- Joins a fuse's lower blade to two 500 kcmil cables, each about 21 mm over the strands, at 600 A.
- Datum: the fuse bolt (M12), on the blade's rear face. The blade is 51 wide; the fuse's body starts 28 above.
- An insulating block stands 12 mm behind the datum and reaches 32 below it. Its two M6 screws come forward 15 to each side and 17 below, 10 mm past its face.
- A door closes 188 mm in front of the datum. Cables rise from below and turn in, and the code wants 203 mm between their entry and the door.
- The next phase is 100 mm to the side; keep 25 mm of air.
- Cables are fitted and clamped on site, with a key from below.
- 1,800 a year, in a box that must stay light.

The entry must lie at least 15 mm behind the fuse blade, and the block is in the way just there. So the lug steps under it: a 12 mm tang fills the space between blade and block, a 12 mm limb runs back 2 mm below the block, and the clamp body hangs from its end. The mouths sit 36 mm behind the datum, 224 from the door.

All of this is one constant section, so lengths of 66 mm are sawn from an extruded bar of 6101-T6, drilled, tapped and tinned. The width leaves 34 mm to the next phase. The limb has 66 × 12 = 792 mm² for 600 A, generous even for aluminium, and it weighs under a third of copper.

Two 24 mm bores lie 32 apart, with 8 mm between them. Under each is 20 mm of metal for an M20 set screw, so the thread is as long as it is wide.

CAD program (FreeCAD, mm):

```python
"""Load lug."""

import FreeCAD as App
import Part
from FreeCAD import Vector

PAD_SCREWS = [(-15, -17), (15, -17)]
LUG_TANG = 12
LOAD_LUG = dict(section=[(0, 24), (0, -46), (36, -46), (36, -91), (76, -91), (76, -34), (LUG_TANG, -34), (LUG_TANG, 24)],
                width=66, ways=(-16, 16), clamp=(56, -59), bore=24, screw=20)  # two 500 kcmil


def pierce(shape, y, points, d, reach=7):
    """Holes along Y at the (x, z) points, reaching both ways from depth y."""
    return shape.cut([Part.makeCylinder(d / 2, 2 * reach, Vector(x, y - reach, z), Vector(0, 1, 0))
                      for x, z in points])


def make_lug(section, width, ways, clamp, bore, screw):
    """Cables enter from the door's side, and set screws clamp them from below."""
    y, z = clamp
    points = [Vector(-width / 2, py, pz) for py, pz in section]
    profile = Part.Face(Part.makePolygon(points + points[:1]))
    lug = profile.extrude(Vector(width, 0, 0))
    lug = pierce(lug, y, [(x, z) for x in ways], bore, 25)
    return lug.cut([Part.makeCylinder(screw / 2, width, Vector(x, y, z), Vector(0, 0, -1)) for x in ways])


lug = make_lug(**LOAD_LUG)
lug = pierce(lug, 0, [(0, 0)], 13, LUG_TANG)
lug = pierce(lug, 0, PAD_SCREWS, 6, LUG_TANG)

result = lug.removeSplitter()
Part.show(result)
```
